The soft face of a touch sensor under a thumb's thimble. It holds the sensor's magnets and its board. Heights are from the thimble's flat underside, outward positive.

- Thimble: the underside is 24.2 mm wide and 29.2 long, with a pointed front. The skin may reach 0.5 mm over its edge and stand 4 mm proud.
- Pocket in the thimble: 1.6 mm deep. Its opening is 16.6 by 12.6, and it widens to 17.6 by 13.6 in the lower half. Its long side runs along the thimble, and its middle lies on the thimble's middle line, 14.1 mm behind the front point. A groove for the board's lead, 1.6 mm wide and 2.6 deep, runs from it to the rear edge.
- Board: 15 by 11 by 0.8 mm, corners R2, at the bottom of the pocket with its parts facing outward. Three Hall chips lie along the middle, 4.6 mm apart, and three capacitors 3.6 mm to one side. It may go in either way round.
- Magnets: three, 2 mm across and 1 thick, one over each chip, lower face at 1.4.
- Adhesive: neutral-curing (alkoxy) silicone holds the magnets and the board in the skin, and the skin is bedded in the pocket with the same.
- Load: up to 25 N, pressing and rubbing. The chips must not be crushed.
- Wet hands; 200 a year.

The magnets have to move toward the chips under load and spring back, so the skin is moulded in silicone. The cushion covers the thimble's underside and domes to 3.2 mm.

Below it a skirt 1.6 mm deep surrounds the board, with a recess that fits it. A 0.3 mm bead round the skirt's lower half snaps under the pocket's rim. With the board inside, the skirt can't fold inward and let go. The snap alone doesn't keep water out: the adhesive must run right round the skirt and fill the lead's groove.

Each magnet sits in a blind hole that ends at 2.4 mm, which leaves 0.8 mm of silicone over it. Over the chips a channel 13.2 by 4 mm is hollowed out to 0.6 mm above the seat. It lets the cushion sink without pressing on the chips; how far it sinks at 25 N has to be measured.

Recesses for the capacitors are moulded on both sides of the channel, so the board can't be put in the wrong way round.

The part in CadQuery (millimetres):

```python
"""Thumb skin."""

import cadquery as cq

MAGNET_T = 1
BOARD_T = 0.8
THUMB_TIP = dict(r=12, drop=16, half=14.5, nose=42, depth=15.6)
TIP_RELIEF = 10
NOSE_L = 21
PAD_BACK = 17
CHIP_PITCH, CHIP_ROOM, CHIP_ROOF = 4.6, 4, 0.6
TOUCH = dict(length=15, width=11, chips=(-CHIP_PITCH, 0, CHIP_PITCH), capacitors=[(k * CHIP_PITCH, 3.6) for k in (-1, 0, 1)])
TOUCH_R = 2
POCKET = 1.6
SKIRT = 1
BEAD = 0.3
SKIN_H = 3.2
PAD_MAGNET_D, PAD_MAGNET_Z = 2, 1.4  # one over each chip: about 55 mT there unloaded; the field under 25 N depends on how far the cushion sinks


def boat(rear, half, nose, corner, z):
    shoulder = nose - NOSE_L * half / 12
    plan = (
        cq.Workplane("XY", origin=(0, 0, z))
        .moveTo(shoulder, half)
        .lineTo(rear, half)
        .lineTo(rear, -half)
        .lineTo(shoulder, -half)
        .spline(
            [(shoulder + 0.76 * (nose - shoulder), -0.66 * half), (nose, 0), (shoulder + 0.76 * (nose - shoulder), 0.66 * half), (shoulder, half)],
            tangents=[(1, 0), (-1, 0)],
            includeCurrent=True,
        )
        .close()
    )
    return plan.val().fillet2D(corner, plan.vertices("<X").vals())


def round_board(board, by, high):
    return (
        cq.Workplane("XY", origin=(0, 0, -POCKET))
        .rect(board["length"] + 2 * by, board["width"] + 2 * by)
        .extrude(high)
        .edges("|Z")
        .fillet(TOUCH_R + by)
    )


def tip_cushion(size):
    sections = [
        boat(TIP_RELIEF + 0.6 + PAD_BACK - size["nose"] + inset, size["half"] - 2.4 - inset, PAD_BACK - 2.9 - 1.2 * inset, 3, z * SKIN_H)
        for z, inset in ((0, 0), (0.4, 0.8), (0.75, 2.1), (1, 3.8))
    ]
    return cq.Workplane(obj=cq.Solid.makeLoft(sections))


cushion = tip_cushion(THUMB_TIP)
board = TOUCH

part = (
    cushion
    .union(round_board(board, SKIRT, POCKET))
    .union(round_board(board, SKIRT + BEAD, POCKET / 2))
    .cut(round_board(board, 0, BOARD_T))
)

chip_room = (
    cq.Workplane("XY", origin=(0, 0, -POCKET))
    .rect(2 * board["chips"][-1] + CHIP_ROOM, CHIP_ROOM)
    .extrude(POCKET + CHIP_ROOF)
    .edges("|Z")
    .fillet(0.5)
)

# room for the capacitors, whichever way round it goes on
capacitor_room = (
    cq.Workplane("XY", origin=(0, 0, -POCKET))
    .pushPoints([(x, s * y) for x, y in board["capacitors"] for s in (-1, 1)])
    .rect(2.2, 1.4)
    .extrude(POCKET)
    .edges("|Z")
    .fillet(0.4)
)

magnets = (
    cq.Workplane("XY")
    .pushPoints([(x, 0) for x in board["chips"]])
    .circle(PAD_MAGNET_D / 2)
    .extrude(PAD_MAGNET_Z + MAGNET_T)
)

result = part.cut(chip_room).cut(capacitor_room).cut(magnets)
```
